The floor of a robot's turning camera head. Datum: the pan axis at the top face; x to the left, y to the rear.

- Pan servo, upside down: ears on the top face, case 22.8 × 12.2 mm, longer end left, M2 ear holes at x = −8.6 and 19.2.
- Tilt servo: its case fills x = −6 to 17 and y = −18.6 to −6.4, and reaches 3.7 mm below the datum.
- An upright fin, 3 mm thick, stands at x = 0. Its lower parts pass through between y = −23 and 9.5. M3 screws hold it from below at y = −27.5 and 13.
- With the camera 15° down, its left side plate (x = 16.5 to 19.5) comes back to y = −32.6 at datum level.
- A fixed deck lies 12.5 mm below.
- Load: 7.8 N upward, in line with the pan axis, when the robot is lifted by the fin.
- Indoor use; rebuilt by each class.
- 3,000 a year, by a plastics sheet cutter.

Two servos and a fin meet at this level, so openings take over a third of the piece. Laser-cut 3 mm acrylic suits that, since extra contours need no tooling.

The two servo windows overlap slightly and form one opening. The fin's slot, 3.25 mm wide, runs through it from front to rear. The fin's screws are in 3.2 mm holes beyond the slot's ends.

The plate is 37.5 mm wide, centred on the pan servo's case, and runs from 33 mm ahead of the axis to 19.5 mm behind. The front corners are cut off by 10 mm. With square corners the camera's left side plate would strike the edge when it looks 15° down.

Beside each pan ear hole 3.75 mm remain, and this is the weakest section. In a lift the rear fin screw takes about 5.3 N at 13 mm, which makes 69 N mm. The fin pulls 8.6 mm from the right ear hole and 19.2 mm from the left one, so up to 19.2 / 27.8 = 69% of that, 48 N mm, acts on the right side's 3.75 mm of width: 48 / 5.63 = 8.5 MPa. Cast acrylic breaks at about 70 MPa, so the plate holds.

The part in CadQuery (millimetres):

```python
"""Head base. About the pan axis, at the middle of the thickness: the top face is at z = 1.5. One window passes both head servos."""

import cadquery as cq

T = 3  # cast acrylic, all plates
PLAY = 0.25  # tab in its slot; the sheet is bought to 3 +-0.15
M2_HOLE = 2.2
M3_HOLE = 3.2
SERVO_L = 22.8
SERVO_W = 12.2
SERVO_END = 6.1  # output's axis from the nearer end
SERVO_MID = SERVO_L / 2 - SERVO_END
EAR_PITCH = 27.8
SERVO_WINDOW = (SERVO_L + 0.5, SERVO_W + 0.5)
BASE_W, BASE_FRONT, BASE_REAR, BASE_NOSE_CORNER, BASE_CORNER = 37.5, -33, 19.5, 10, 4
TILT_Y = -12.5
FIN_SCREWS = (-27.5, 13)
FIN_TONGUE, FIN_TAB = (-23, -8.5, -9.2), 9.5  # the tongue carries the tilt servo's lower ear


def servo_seat():
    """Window for a servo whose output lies at the origin; the ear holes open into it."""
    window = cq.Workplane("XY").pushPoints([(SERVO_MID, 0)]).rect(*SERVO_WINDOW).extrude(T, both=True)
    ears = cq.Workplane("XY").pushPoints([(SERVO_MID, 0)]).slot2D(EAR_PITCH + M2_HOLE, M2_HOLE).extrude(T, both=True)
    return window.union(ears)


x0, x1 = SERVO_MID - BASE_W / 2, SERVO_MID + BASE_W / 2
n, c = BASE_NOSE_CORNER, BASE_CORNER
corners = [(x0 + n, BASE_FRONT), (x1 - n, BASE_FRONT), (x1, BASE_FRONT + n), (x1, BASE_REAR - c), (x1 - c, BASE_REAR), (x0 + c, BASE_REAR), (x0, BASE_REAR - c), (x0, BASE_FRONT + n)]

base = (
    cq.Workplane("XY")
    .polyline(corners)
    .close()
    .extrude(T / 2, both=True)
    .cut(servo_seat())
    .faces(">Z")
    .workplane(origin=(0, 0, 0))
    .pushPoints([(SERVO_MID, TILT_Y)])
    .rect(SERVO_WINDOW[0] + 1.5, SERVO_WINDOW[1])  # for the tilt servo
    .cutBlind(-T)
    .pushPoints([(0, (FIN_TONGUE[0] + FIN_TAB) / 2)])
    .rect(T + PLAY, FIN_TAB - FIN_TONGUE[0] + PLAY)  # for the fin's tongue and tab
    .cutBlind(-T)
    .pushPoints([(0, y) for y in FIN_SCREWS])
    .circle(M3_HOLE / 2)
    .cutBlind(-T)
)

result = base
```
